Please design the visible front of a keyboard drawer in a machine cabinet. It closes an opening 444 wide and 96 high, flush with the panel around it, and must not rub. Heights here are from the opening's lower edge. Behind the front sits the drawer's steel tray: its front flange is 394 wide, runs from 8 to 38 up, and gets joined to your part's back with nothing showing outside. A fixed sheet box round the drawer begins 13 mm behind the outside face. The bought recessed pull measures 110 x 39, lies level, snaps into a window of 100 x 29 and needs 15 mm behind the face. People tug at it by hand and wipe it clean of glue. 60 a year.

A shallow pan of 1.5 mm DC01 steel does this: laser-cut, folded on all four sides and powder coated. Steel lets the tray's flange be spot-welded to the back, so no screw shows. That's done before coating, with a flat copper electrode on the outside, and any mark left there is ground flush.

The face is 440 x 92 mm, which leaves a 2 mm gap all round. The flanges stiffen the thin face and hide its cut edges, except at the four corners. Each of those is an open notch of 3 x 3 mm, where a wiping hand meets sharp ends of sheet, so all cut edges must be broken by 0.3 mm before coating; that isn't drawn. The flanges are 12 deep, because the fixed box begins at 13.

The pull's window is 100 x 29 with 1 mm corners. It sits 18 mm above the middle of the face, so its lower edge is 51.5 up in the opening. That's 13.5 above the tray's flange, and the pull's body clears it.

The part in OpenSCAD (millimetres):

```openscad
// Drawer front. The origin is the middle of its outside face, 48 above the opening's lower edge; y is up, and the flanges point to -z.

$fn = 96;
eps = 0.01;

SHEET = 1.5;
BEND = 1.5;
DOOR_PULL = [39, 110];
PULL_RIM = 5;
DRAWER = [444, 96];

DRAWER_FRONT = [DRAWER[0] - 2 * SHEET - 1, DRAWER[1] - 2 * SHEET - 1];
DRAWER_PULL_AT = 18;
FLANGE = 12;


function arc(x, y, r, from, to, steps = $fn / 4) =
    [for (i = [0 : steps]) let (a = from + (to - from) * i / steps) [x + r * cos(a), y + r * sin(a)]];


// A bend and its flange on the +x side, starting at x = edge and reaching slightly into the sheet.
module flange(edge, length, depth, thickness = SHEET) {
    radius = max(BEND, thickness);
    outer = radius + thickness;
    rotate([90, 0, 0])
        linear_extrude(length, center = true)
            polygon(concat(
                [[edge - 1, 0]],
                arc(edge, -outer, outer, 90, 0),
                [[edge + outer, -depth], [edge + radius, -depth]],
                arc(edge, -outer, radius, 0, 90),
                [[edge - 1, -thickness]]
            ));
}


// A folded panel with a flange of the same depth on every side; its children are its openings.
module tray(width, height, depth, thickness = SHEET) {
    outer = max(BEND, thickness) + thickness;
    flat_width = width - 2 * outer;
    flat_height = height - 2 * outer;

    difference() {
        translate([0, 0, -thickness / 2])
            cube([flat_width, flat_height, thickness], center = true);
        translate([0, 0, -thickness - eps])
            linear_extrude(thickness + 2 * eps)
                children();
    }
    for (side = [0, 180])
        rotate([0, 0, side])
            flange(flat_width / 2, flat_height, depth, thickness);
    for (side = [90, 270])
        rotate([0, 0, side])
            flange(flat_height / 2, flat_width, depth, thickness);
}


module pull_window(x, y, size, corner = 1) {
    translate([x, y])
        offset(r = corner)
            square([size[0] - 2 * PULL_RIM - 2 * corner, size[1] - 2 * PULL_RIM - 2 * corner], center = true);
}


module drawer_front() {
    tray(DRAWER_FRONT[0], DRAWER_FRONT[1], FLANGE)
        pull_window(0, DRAWER_PULL_AT, [DOOR_PULL[1], DOOR_PULL[0]]);
}


drawer_front();
```
